- Job: the lower half of a clamp that holds a drone's root tube above the frame's lower plate.
- Datum: the tube's axis, level. The tube is carbon fibre, 30 mm outside.
- The plate's top face lies 38 mm below the axis. It has two 4.5 mm holes, 19.5 mm either side of the axis, for M4 screws from below.
- The upper half is 50 mm wide and 14 mm long along the tube. It ends 0.5 mm above the axis, and its two M4 screws come down at the same 19.5 mm.
- Loads from rotor thrust: 1,650 N down from the tube, or 1,800 N up through the upper half's screws.
- Outdoors, inside a closed shell. Every gram counts.
- 1,600 a year, eight to a drone.

The saddle has to stand 38 mm tall under a tube, take four M4 threads and weigh little. I mill it from 6061-T6 flat bar, 14 mm thick to match the upper half, and drill and tap it in a jig.

Its top stops 0.5 mm below the axis. That leaves a 1 mm gap between the halves, so the screws squeeze the tube before the halves meet.

An arch 26 mm wide and 16 mm high is cut from the base. It takes out about 15 g, or 0.12 kg over the eight, and leaves two feet of 12 mm round the lower threads. Over the arch, 7 mm of metal carries the tube. Even with 1,650 N at mid-span, the moment is 1,650 x 26 / 4 = 10.7 N m, and on a 14 x 7 mm section that is 94 MPa, well under the 240 MPa yield. The arch's corners have an 8 mm radius.

All four threads are 10 mm deep, 2.5 times the screw's diameter, for 900 N each.

The model, in build123d:

```python
"""Clamp saddle."""

import math
from build123d import *

TUBE_D = 30
LEAD_IN = 0.5
LOWER_TOP = -38
CLAMP_W = 50
CLAMP_T = 14
CLAMP_GAP = 1
CLAMP_SCREW = 19.5
ARCH_W, ARCH_H, SADDLE_TAP = 26, 16, 10
PITCH = {3: 0.5, 4: 0.7, 5: 0.8}
SIDES = (1, -1)


def tan(a):
    return math.tan(math.radians(a))


def turned(*profile):
    """A solid of revolution about z, from radii and heights."""
    with BuildPart() as body:
        with BuildSketch(Plane.XZ):
            Polygon(*profile, align=None)
        revolve(axis=Axis.Z)
    return body.part


def tapped(d, depth):
    """A blind tapped hole down from z = 0, with the core hole below its thread."""
    core, end = (d - PITCH[d]) / 2, depth + 3 * PITCH[d]
    return turned((0, 0), (0, -end - core / tan(59)), (core, -end), (core, -depth), (d / 2, -depth), (d / 2, 0))


def clamp_plan(height, arch=False):
    """Half a root clamp: it stands on y = -height, and the tube lies at the origin."""
    with BuildSketch() as plan:
        with Locations((0, -CLAMP_GAP / 2)):
            Rectangle(CLAMP_W, height - CLAMP_GAP / 2, align=(Align.CENTER, Align.MAX))
        chamfer(plan.vertices(), 1)
        Circle(TUBE_D / 2, mode=Mode.SUBTRACT)
        chamfer([v for v in plan.vertices() if abs(v.Y + CLAMP_GAP / 2) < 0.001 and abs(v.X) < TUBE_D / 2], LEAD_IN)
        if arch:
            with Locations((0, -height)):
                RectangleRounded(ARCH_W, 2 * ARCH_H, 8, mode=Mode.SUBTRACT)
    return plan.sketch


with BuildPart() as saddle:
    extrude(clamp_plan(-LOWER_TOP, arch=True), amount=CLAMP_T / 2, both=True)
    for side in SIDES:
        add(Plane((side * CLAMP_SCREW, -CLAMP_GAP / 2, 0), z_dir=(0, 1, 0)) * tapped(4, SADDLE_TAP), mode=Mode.SUBTRACT)
        add(Plane((side * CLAMP_SCREW, LOWER_TOP, 0), z_dir=(0, -1, 0)) * tapped(4, SADDLE_TAP), mode=Mode.SUBTRACT)

result = saddle.part
```
